A punch-down terminal must join an unstripped wire to a circuit board. Its contact stands in a plastic cell. Datum: board top z = 0, cell's middle x = y = 0; mm.

- Wire: solid copper 0.40 to 0.64, laid square to the cell's wall and driven down by an impact tool. Its insulation stops at z 10.3.
- Cell: 2.75 square at its mouth, narrowing to 2.49 at the floor; floor top at z 1.6, plastic up to z 16.5. The contact may stand across the diagonal; the floor gets a hole to suit.
- The tool's blow must not reach the solder joint.
- Board 1.6 thick, plated hole 1.1.
- Gas-tight joint without stripping, rated 1 A (Power over Ethernet takes 0.48 A), dry air at -40 to 70 °C.
- Loaded by machine from a reel; 96 a panel, 2,880,000 a year.

The slot has to be narrower than the thinnest copper, and the prongs long enough to open for the thickest. A flat fork in phosphor bronze, 0.4 thick and tinned, does this. It needs no bends, so a progressive die can leave it on its band for the loading machine.

The slot is 0.35 wide against 0.40 copper. It runs from a round root at z 3.3 up to a flared mouth at z 13.5, so the prongs spring over about 7.5 below the wire.

Standing on the diagonal allows a fork 3.1 wide, with prongs of about 1.4. Their outer edges run parallel up to the tips. After about 0.1 they bear in the cell's corners, which stiffens the grip on thin wire.

Below, a neck 1.3 wide passes the floor, and the shoulders beside it rest on the plastic, so the blow ends there. The 0.8 wide tail is pointed and ends 1.2 below the board.

The model, in CadQuery:

```python
"""IDC contact. Insulation-displacement contact: its slot is narrower than the copper."""

import cadquery as cq

TAIL = 2.8  # solder tails, from the board's top
CELL_FLOOR = 1.6
FORK_T, FORK_SLOT, FORK_ROOT_Z, FORK_NECK = 0.4, 0.35, 3.3, 1.3  # the prongs spring over 7.5, from their root to the wire
FORK_W = 3.1  # up to the tips: the prongs bear in their cell's corners, and the wire twists them
FORK_HALF = [(0.15, -TAIL), (0.4, 0.5 - TAIL), (0.4, 0), (FORK_NECK / 2, 0.6), (FORK_NECK / 2, CELL_FLOOR), (FORK_W / 2, CELL_FLOOR),
             (FORK_W / 2, 13.5), (0.9, 13.5), (FORK_SLOT / 2, 12.2), (FORK_SLOT / 2, FORK_ROOT_Z)]


def mirrored(half):
    """The left half of an outline from its right half."""
    return [(-x, z) for x, z in reversed(half)]


fork = (
    cq.Workplane("XZ")
    .polyline(FORK_HALF)
    .threePointArc((0, FORK_ROOT_Z - FORK_SLOT / 2), (-FORK_SLOT / 2, FORK_ROOT_Z))
    .polyline(mirrored(FORK_HALF))
    .close()
    .extrude(FORK_T / 2, both=True)
)

result = fork
```
